At each end of a stack of eight battery cells stands a plate, the same part at both ends, that takes the stack's outward push of 1.5 kN, spread over 173 × 125 mm. Measured from the middle of its lower edge, four aluminium straps, 25 × 1 mm with a 6 mm inside bend, come round its sides at heights of 26 and 99 mm, lie 20 mm flat on its outer face and must be joined there for good; their inner faces are 177 mm apart, with a 0.5 mm film on each side. M5 screws enter its top and bottom at x 0, 7 mm behind the outer face and up to 13.5 mm deep, and its outer face at x −68, 30 and 68, height 77 mm, 9.5 mm deep, while points of 2.9 mm screws come 3 mm down into it at x −57 and 22, 6 mm behind that face; 96,000 are needed a year.

The push bends the plate between its straps, so I put the metal in two skins. The section is 12 mm deep with 2.5 mm walls, and the hollows save about 45% of a solid plate's metal. Taken as held at its sides, it sees 1500 N × 176 mm / 8 = 33 Nm; over a section modulus of 2400 mm³ that is 14 MPa. The skins also bend by themselves between the webs, and that counts for more. Along the widest hollow, 59 mm, they share a mean shear of 290 N: 145 N × 29.5 mm over one skin's 130 mm³ is 33 MPa. The inner skin also takes the push that lies on it, 503 N × 59 mm / 12, which adds 19 MPa. Lengthwise, the skins must balance the whole plate's 16 Nm at that place and their own 11 Nm: 27 Nm over the 9.5 mm between their middles is 2.8 kN, or 9 MPa in each. So the inner skin sees about 61 MPa, just over a third of the 170 MPa at which 6063-T6 yields. The outer skin sees 33 + 9 = 42 MPa, but the straps' tips are welded to it right there, and the heat lowers its yield to about 65 MPa: it holds, with two thirds of that used.

This section is the same over the whole height, so the plate is extruded in aluminium 6063-T6 and sawn to 125 mm. Aluminium also lets the straps be welded on. The two outer corners have the straps' 6 mm radius, and the width of 176 mm leaves room for both films.

Webs 9 mm thick stand where the M5 screws go, so each thread has solid metal along its length. The middle web holds a port, tapped 16 mm deep from both ends. The small screws' points end in the hollows and need no holes of their own.

CAD program (CadQuery, mm):

```python
"""End plate. A hollow extrusion; the straps run round its two large corners. Origin: its screw port."""

import cadquery as cq

CELL_W = 173
CELL_H = 125
CELL_Z = 7
SPACER_LIP = 1.5
FILM_T = 0.5
END_T = 12
END_WALL = 2.5
END_R = 6
END_TAP = 16
END_WEB, END_PORT_IN = 9, 7  # a web takes each screw
STACK_W = CELL_W + 2 * (SPACER_LIP + FILM_T)
END_W = STACK_W - 1  # the straps bear on the films whatever the widths' scatter
FASCIA_SCREWS_X = (-68, 30, 68)
FASCIA_SCREW_Z = 84

x, outer, inner = END_W / 2, -END_PORT_IN, END_T - END_PORT_IN
xi, y0, y1, webs = x - END_WALL, outer + END_WALL, inner - END_WALL, sorted([0, *FASCIA_SCREWS_X])
far = webs[-1] + END_WEB / 2

plate = (
    cq.Workplane("XY", origin=(0, outer, 0))
    .box(END_W, END_T, CELL_H, centered=(True, False, False))
    .edges("|Z and <Y")
    .fillet(END_R)
    .edges("|Z and >Y")
    .fillet(1)
)

for a, b in zip(webs, webs[1:]):
    chamber = (
        cq.Workplane("XY", origin=((a + b) / 2, y0, 0))
        .box(b - a - END_WEB, y1 - y0, CELL_H, centered=(True, False, False))
        .edges("|Z")
        .fillet(1)
    )
    plate = plate.cut(chamber)

end_chamber = (
    cq.Workplane("XY", origin=(far, y0, 0))
    .box(xi - far, y1 - y0, CELL_H, centered=False)
    .edges("|Z and >X and <Y")
    .fillet(END_R - END_WALL)
    .edges("|Z and (<X or >Y)")
    .fillet(1)
)
plate = plate.cut(end_chamber).cut(end_chamber.mirror("YZ"))

port = cq.Workplane("XY").circle(4.2 / 2).extrude(CELL_H)
tap_bottom = cq.Workplane("XY").circle(5 / 2).extrude(END_TAP)  # tapped M5
tap_top = cq.Workplane("XY", origin=(0, 0, CELL_H)).circle(5 / 2).extrude(-END_TAP)
fascia_screws = (
    cq.Workplane("XZ", origin=(0, outer, 0))
    .pushPoints([(u, FASCIA_SCREW_Z - CELL_Z) for u in FASCIA_SCREWS_X])
    .circle(5 / 2)
    .extrude(-END_T)
)

result = plate.cut(port).cut(tap_bottom).cut(tap_top).cut(fascia_screws)
```
